The foot joins a robot arm to the steel plate on its column. Origin: centre of the underside.

Below, the plate has M12 threads on a 176 mm square, two 8 mm pins at x ±75 standing 8 mm proud, and a 120 mm cable opening.

Above, the base joint's output ring is 146 mm across, with a 64 mm centring bore, twelve M10 threads on a 90 mm circle starting at 15°, and a 6 mm pin at 270° on that circle, 7 mm proud. Leads come down through its middle in a 26 mm bundle.

A plate of connectors hangs under the foot on three M4 posts on a 104 mm circle. A lead of up to 7 mm may later leave at the −x side, through a port with a 90 × 19 mm cover on screws 50 mm apart.

The arm tips with 1,400 N m and twists with as much. The arm must return to its old position after a repair. 200 a year.

Two bolt patterns have to be joined: a wide square below and a 90 mm circle above. A 210 mm square flange, 12 mm thick, takes the M12 screws. A 180 mm neck rises from it with a 14 mm fillet to a height of 32 mm.

6061-T6 is milled square, then turned on both sides. From below, a 124 mm pocket makes room for the M10 heads and the connectors' posts and leads, and leaves a web of 10.5 mm. A 40 mm hole passes the leads.

At 1,400 N m the worst M10 screw sees 4 × 1,400/(12 × 0.09) = 5.2 kN, and each far M12 1,400/0.193/2 = 3.6 kN.

For return to position, a 2.5 mm pilot centres the joint and a radial slot takes its pin. Below, one pin has a round hole and the other a slot, so they can't fight each other. At −x the neck is milled flat for the port's cover, with an 8 mm hole into the pocket.

The model, in CadQuery:

```python
"""Foot. Its top is bolted to the base reducer's output."""

import cadquery as cq

PITCH = {2: 0.4, 2.5: 0.45, 3: 0.5, 4: 0.7, 5: 0.8, 6: 1, 8: 1.25, 10: 1.5, 12: 1.75, 16: 2}
CORE = {2.5: 2.05, 3: 2.5, 4: 3.3, 5: 4.2, 6: 5, 8: 6.8, 10: 8.5, 12: 10.2, 16: 14}
CLEAR = {2.5: 2.9, 3: 3.4, 4: 4.5, 5: 5.5, 6: 6.6, 8: 9, 10: 11, 12: 13.5, 16: 17.5}
FOOT_SQUARE, FOOT_T, FOOT_R, FOOT_BOLTS, FOOT_H, FOOT_NECK = 210, 12, 17, 176, 32, 180
PORT_FLAT = 88
PORT_H = 19
PORT_D = 8
PORT_SPAN = 50
LINK_PCD = 104
PILOT_H = 2.5
DOWEL_PLAY, DOWEL_SLOT = 0.03, 2  # a dowel's slot is so much wider, and so much longer, than the dowel
DOWEL_ANGLE = 270
TUBE_D = 32
OUT_PCD, OUT_N, OUT_M, PILOT, OUT_DOWEL = 90, 12, 10, 64, (6, 14)
FOOT_DOWELS, DOWEL, FOOT_DOWEL_DEPTH = [(-75, 0), (75, 0)], 8, 10  # the foot has a hole for the first and a slot for the second
FOOT_GRIP, FOOT_POCKET, FOOT_FLARE = 10.5, 124, 14

top = FOOT_H
bore_r, pocket_r, neck_r, pilot_r = (TUBE_D + 8) / 2, FOOT_POCKET / 2, FOOT_NECK / 2, (PILOT - 0.04) / 2
ceiling = top - FOOT_GRIP

foot = (
    cq.Workplane("XZ")
    .moveTo(bore_r, ceiling)
    .lineTo(pocket_r - 2, ceiling)
    .tangentArcPoint((pocket_r, ceiling - 2), relative=False)
    .lineTo(pocket_r, 0)
    .lineTo(FOOT_SQUARE, 0)
    .lineTo(FOOT_SQUARE, FOOT_T)
    .lineTo(neck_r + FOOT_FLARE, FOOT_T)
    .tangentArcPoint((neck_r, FOOT_T + FOOT_FLARE), relative=False)
    .lineTo(neck_r, top - 0.5)
    .lineTo(neck_r - 0.5, top)
    .lineTo(pilot_r, top)
    .lineTo(pilot_r, top + PILOT_H - 0.5)
    .lineTo(pilot_r - 0.5, top + PILOT_H)
    .lineTo(bore_r, top + PILOT_H)
    .close()
    .revolve(360, (0, 0, 0), (0, 1, 0))
)
square = cq.Workplane("XY").rect(FOOT_SQUARE, FOOT_SQUARE).extrude(2 * top).edges("|Z").fillet(FOOT_R)
foot = foot.intersect(square)

# Bolts to the output, and to the floor
face = cq.Workplane("XY", origin=(0, 0, top))
foot = foot.cut(face.polarArray(OUT_PCD / 2, 180 / OUT_N, 360, OUT_N).circle(CLEAR[OUT_M] / 2).extrude(-FOOT_GRIP))
foot = foot.cut(cq.Workplane("XY").rarray(FOOT_BOLTS, FOOT_BOLTS, 2, 2).circle(CLEAR[12] / 2).extrude(FOOT_T))

# Dowels under the foot
foot = foot.cut(
    cq.Workplane("XY").pushPoints(FOOT_DOWELS[:1]).circle((DOWEL + DOWEL_PLAY) / 2).extrude(FOOT_DOWEL_DEPTH)
)
foot = foot.cut(
    cq.Workplane("XY").pushPoints(FOOT_DOWELS[1:]).slot2D(DOWEL + DOWEL_SLOT, DOWEL + DOWEL_PLAY).extrude(FOOT_DOWEL_DEPTH)
)

# A radial slot, so that the pilot alone centres the link
foot = foot.cut(
    face.center(0, -OUT_PCD / 2)
    .slot2D(OUT_DOWEL[0] + DOWEL_SLOT, OUT_DOWEL[0] + DOWEL_PLAY, DOWEL_ANGLE)
    .extrude(-(OUT_DOWEL[1] / 2 + 1))
)

# The port's flat, its hole and its screws
foot = foot.cut(
    cq.Workplane("XY").box(FOOT_SQUARE - PORT_FLAT, 2 * FOOT_SQUARE, top - FOOT_T, centered=(False, True, False))
    .translate((-FOOT_SQUARE, 0, FOOT_T))
)
foot = foot.cut(
    cq.Workplane("YZ", origin=(-PORT_FLAT, 0, FOOT_T + PORT_D / 2 + 1))
    .circle(PORT_D / 2)
    .extrude(PORT_FLAT - FOOT_POCKET / 2 + 5)
)
port = cq.Workplane("YZ", origin=(-PORT_FLAT, 0, FOOT_T + PORT_H / 2))
port_screws = [(-PORT_SPAN / 2, 0), (PORT_SPAN / 2, 0)]
foot = foot.cut(port.pushPoints(port_screws).circle(4 / 2).extrude(14))
foot = foot.cut(port.pushPoints(port_screws).circle(CORE[4] / 2).extrude(14 + 2 * PITCH[4]))

# Link posts
foot = foot.cut(face.polarArray(LINK_PCD / 2, 0, 360, 3).circle(4 / 2).extrude(-FOOT_GRIP))

result = foot
```
